Each front motor pod of our drone carries an upright radio aerial for 2.4 and 5.8 GHz. Please design the housing that holds it up and keeps rain off.

Take the flat seat on top of the pod as datum. The seat is a ring 19.4 mm across round a socket, which is 15.2 mm wide at the seat and 15.0 mm at 6 mm depth; deeper down it is open to the pod. The aerial is a rod 7 mm across that reaches from 8 to 67 mm above the seat. Its thin coax leaves downward into the pod. The aerial goes in from below, before the housing is joined to the pod.

The housing must pass radio waves and live outdoors in sun and rain. People will knock it when they fold the arms. 10,000 a year.

Metal or carbon would screen the aerial, so the housing is plastic. ASA stands sunlight, and injection moulding gives a closed top with no joint for rain.

The post is a slim cone, 19.2 mm across at the seat, 15.8 mm at the top and 69 mm high. The taper is also its draft. A spigot 6 mm long and 15 mm across at the seat centres it in the socket, and the shoulder above it carries the post and leaves a joint that can be glued.

The bore is open below, so the aerial and its coax go in from there. It narrows from 12.4 to 10.8 mm, which leaves 1.9 mm round the rod at the tightest place. The top is 2 mm thick, and its inside lies at 67 mm, where the rod ends. Nothing in the bore grips the rod, which would drop out or rattle if it were only pushed in, so it is glued into the closed top: with the post upside down, 0.26 ml of epoxy goes in first and fills the gap round the rod's last 5 mm. A slit sleeve, slid in round the coax and over the rod's lower end, holds the rod in the middle until the epoxy sets, and then comes out again. The wall grows from 2.5 mm near the top to about 3.5 mm at the seat, where a knock bends it most.

The part in CadQuery (millimetres):

```python
"""Antenna post. Radome of a link antenna, on the front pods. +Z is up; the pod's seat lies at z = 20, not at 0."""

import cadquery as cq

ANTENNA_SEAT = 20
SPIGOT_R = 7.5
MAST_R = 9.6
POST_TOP = 89

foot = ANTENNA_SEAT - 6
# The bore clears the aerial, which is glued into the closed top with epoxy
part = (
    cq.Workplane("XZ")
    .polyline([
        (6.2, foot),
        (SPIGOT_R - 0.1, foot),
        (SPIGOT_R, ANTENNA_SEAT),
        (MAST_R, ANTENNA_SEAT),
        (7.9, POST_TOP),
        (0, POST_TOP),
        (0, POST_TOP - 2),
        (5.4, POST_TOP - 2),
    ])
    .close()
    .revolve(360, (0, 0, 0), (0, 1, 0))
)
part = part.faces(">Z[-2]").edges().fillet(1)
part = part.faces(">Z").edges().fillet(2)

result = part
```
